A drone's plugs and mast clamp are reached through an opening in the back of its body. Needed: the cover for it. Datum: the centre of the opening.

- The opening is 30 mm wide and 26 mm high.
- A foam gasket, 34 x 30 mm outside, lies round it in a groove 1 mm deep. Uncompressed it is 1.5 mm thick.
- The cover sits on a flat area of 43 x 33 mm with 5 mm corners.
- Two tapping screws of 2.2 mm, with 4.2 mm heads, go into the body 18.8 mm to the left and right of the centre.
- Spraying rain must stay out, and sun must not spoil the cover.
- It is taken off for service only and carries no load but the gasket's push.
- Quantity: 150 a year.

This can be a plain plate, and I leave it as one. At 150 a year it is printed in ASA, which stands up to sun, lying flat on its back and then painted. That needs no tool.

The outline is 42.6 x 32.6 mm with 5 mm corners, which leaves 0.2 mm all round on the seat. At 1.6 mm thick, the plate presses the foam from 1.5 mm down to 1 mm, a third of its thickness.

The screw holes are 2.4 mm and lie outside the gasket. The pilot holes in the body run through to the dry side, so there only the screws' tight threads keep water out. From the centre of a hole to the plate's end there is 2.5 mm, enough to support the 4.2 mm head. There is no screw along the top and bottom edges, so a spray test should look there first.

The part in FreeCAD (millimetres):

```python
"""Hatch."""

import FreeCAD as App
import Part
from FreeCAD import Vector

TAPPING_CLEAR = 2.4
HATCH = (43, 33, 1.6)
HATCH_SCREW_X = 18.8

HATCH_SCREWS = [(s * HATCH_SCREW_X, 0) for s in (1, -1)]

length, width = HATCH[0] - 0.4, HATCH[1] - 0.4
hatch = Part.makeBox(length, width, HATCH[2], Vector(-length / 2, -width / 2, 0))
hatch = hatch.makeFillet(5, [e for e in hatch.Edges if e.BoundBox.ZLength > HATCH[2] / 2])
hatch = hatch.cut([Part.makeCylinder(TAPPING_CLEAR / 2, HATCH[2], Vector(*p, 0)) for p in HATCH_SCREWS])

result = hatch
Part.show(result)
```
